The magnet body of a motor brake holds a potted coil, 52.2 x 76.4 mm and 23.8 mm long, that pulls a steel plate across 0.3 mm against 385 N; 4,000 a year, for hosed-down halls. On a 92 mm circle it takes four 9 mm springs, 18.3 mm long with the brake set, at 60, 120, 240 and 300 degrees, three M10 x 1 sleeves with M5 screws through them at 30, 150 and 270, and two M4 release bolts with 6 mm return springs at 0 and 180. A release yoke with arms 113 mm apart swings on two 6 mm pins, 20 mm below the axis and 18 mm behind the pole face, with up to 650 N on each; a 40 mm shaft seal sits at the rear and a rubber band grips 108 mm at the front. The coil's two leads come out through the rim at 45 degrees, 10 mm behind the pole face.

Flux must pass easily and die away when the current stops, so the body is mild steel, turned from bar and zinc plated against water.

The coil's pocket runs from 52 to 78 mm across and is 25 mm deep. Inside it stands a pole of 867 mm². At 1.1 T that face alone pulls 1.1² x 867 mm² / (2 x 1.257e-6) = 417 N, more than the springs' 385 N. The 5 mm floor offers the flux 2 x pi x 26 x 5 = 817 mm², nearly as much as the pole.

The outer pole is 15 mm wide at its face, which gives room for the springs, sleeves and bolts. The spring bores are 18 mm deep, so depth plus gap makes the fitted 18.3 mm.

At 110 mm the body clears the yoke's arms by 1.5 mm a side. Flat spot faces let the drill start square on the round for the pin holes. The first 6 mm are turned to 108 mm for the band.

CAD program (OpenSCAD, mm):

```openscad
// Magnet body.

$fn = 192;

eps = 0.01;
DIAGONAL = 45;
LEAD_IN = 0.6;  // cone that the shaft seal enters by
LEAD_ANGLE = 30;
CLEAR_M4 = 4.5;
CLEAR_M5 = 5.5;
MAGNET_D = 110;
MAGNET_BORE = 40;
MAGNET_L = 30;
POCKET = [26, 39, 25];  // inner radius, outer radius, length
COIL = [27.2, 38.2, 22];
BAND_SEAT = 108;
BAND_STEP = 6;
BRAKE_R = 46;
SLEEVE_ANGLES = [30, 150, 270];
SPRING_ANGLES = [60, 120, 240, 300];
PULL_ANGLES = [180, 0];
SLEEVE_D = 10;
SLEEVE_TAP = 14;
SPRING_BORE = 9.5;
SPRING_DEPTH = 18;
RETURN_BORE = 7;
RETURN_DEPTH = 9;
LEADS_ANGLE = DIAGONAL;
LEADS_Z = 10;
LEADS_D = 5;
PIVOT_Y = -20;
PIVOT_Z = 18;
PIN_D = 6;
PIN_L = 22;
PIN_TIP = 39.5;
PIN_SEAT = [[8, 49.4], [PIN_D - 0.2, PIN_TIP - 1], [PIN_D, PIN_TIP - 0.5]];  // spot face, drilled and reamed hole: diameter, floor from the middle
EDGE = 0.5;
RIM = 2;

MAGNET_OUTLINE = [
    [0, 0],
    [BAND_SEAT / 2 - EDGE, 0],
    [BAND_SEAT / 2, EDGE],
    [BAND_SEAT / 2, BAND_STEP],
    [MAGNET_D / 2, BAND_STEP],
    [MAGNET_D / 2, MAGNET_L - RIM],
    [MAGNET_D / 2 - RIM, MAGNET_L],
    [0, MAGNET_L]
];

// Eases the upper mouth of a bore that ends at z.
module lead_in(bore, z) {
    depth = 2 * LEAD_IN * tan(90 - LEAD_ANGLE);
    rotate_extrude()
        polygon([
            [0, z - depth],
            [bore / 2 - LEAD_IN, z - depth],
            [bore / 2 + LEAD_IN, z],
            [bore / 2 + LEAD_IN, z + eps],
            [0, z + eps]
        ]);
}

// Holes on the brake's bolt circle, up from the face at z = 0.
module drill(angles, diameter, depth) {
    for (a = angles)
        rotate([0, 0, a])
            translate([BRAKE_R, 0, -eps])
                cylinder(d = diameter, h = depth + eps);
}

// Blind threads, drilled two pitches deeper.
module tap(angles, size, depth, pitch) {
    drill(angles, size, depth);
    drill(angles, size - pitch, depth + 2 * pitch);
}

module coil_pocket() {
    rotate_extrude()
        translate([POCKET[0], -eps])
            square([POCKET[1] - POCKET[0], POCKET[2] + eps]);
}

module pin_seats() {
    for (s = [-1, 1], seat = PIN_SEAT)
        translate([s * seat[1], PIVOT_Y, PIVOT_Z])
            rotate([0, s * 90, 0])
                cylinder(d = seat[0], h = PIN_L);
}

module lead_hole() {
    rotate([0, 0, LEADS_ANGLE])
        translate([COIL[1] - 1, 0, LEADS_Z])
            rotate([0, 90, 0])
                cylinder(d = LEADS_D, h = 20);
}

difference() {
    rotate_extrude() polygon(MAGNET_OUTLINE);
    translate([0, 0, -eps])
        cylinder(d = MAGNET_BORE, h = MAGNET_L + 2 * eps);
    lead_in(MAGNET_BORE, MAGNET_L);
    coil_pocket();
    drill(SPRING_ANGLES, SPRING_BORE, SPRING_DEPTH);
    drill(PULL_ANGLES, RETURN_BORE, RETURN_DEPTH);
    drill(PULL_ANGLES, CLEAR_M4, MAGNET_L + eps);
    drill(SLEEVE_ANGLES, CLEAR_M5, MAGNET_L + eps);
    tap(SLEEVE_ANGLES, SLEEVE_D, SLEEVE_TAP, 1);
    pin_seats();
    lead_hole();
}
```
